- Purpose: the fixed abutment for the screw that tensions a rubber track.
- Datum: the idler axle's normal place on the flat side of the hull.
- The axle sits on a slide, 14 mm thick, whose rear edge lies 35 mm behind the axle. The slide moves 10 mm forward and 27 mm back.
- An M6 x 60 screw pushes on that edge. Its axis is level with the axle and 7.5 mm out from the hull. A lock nut, 5.2 mm high, sits behind the block.
- The hull has two M5 threads, 71 mm behind the axle and 14 mm above and below it.
- The wheel's rim begins 16 mm out from the hull; a key must reach the screw from behind, between hull and rim.
- Push: 700 N when the robot brakes hard.
- Mud and water. 200 a year.

A piece of 6061 flat bar does this: sawn to 16 x 44 x 15 mm, drilled twice and tapped once. No face needs milling.

The slide's edge comes back to 62 mm behind the axle. With the bolts at 71 mm, a 16 mm block starts at 63 mm and leaves 1 mm. It also gives the M6 thread 16 mm of aluminium. With the slide fully forward, the screw still reaches from 25 to 85 mm, through block and lock nut.

The block is 15 mm thick, so the thread lies in its middle, 7.5 mm from the hull. The push tries to tip the block over its rear edge: 700 x 7.5 / 8 = 656 N, or 328 N on each M5 screw. Both screws pass through 5.5 mm holes.

The part in CadQuery (millimetres):

```python
"""Jack block. Its origin lies on the hull, 71 mm behind the axle's normal place and level with it; x points to the rear, z out from the hull."""

import cadquery as cq

CLEAR = {2: 2.4, 3: 3.4, 4: 4.5, 5: 5.5, 6: 6.6, 8: 9}
JACK_L = 16
JACK_W = 44
JACK_T = 15
JACK_BOLT = 14

block = (
    cq.Workplane("XY")
    .box(JACK_L, JACK_W, JACK_T, centered=(True, True, False))
    .faces(">Z")
    .workplane(origin=(0, 0, 0))
    .pushPoints([(0, s * JACK_BOLT) for s in (-1, 1)])
    .hole(CLEAR[5])
    .faces(">X")
    .workplane(origin=(0, 0, JACK_T / 2))
    .hole(6)  # M6
)

result = block
```
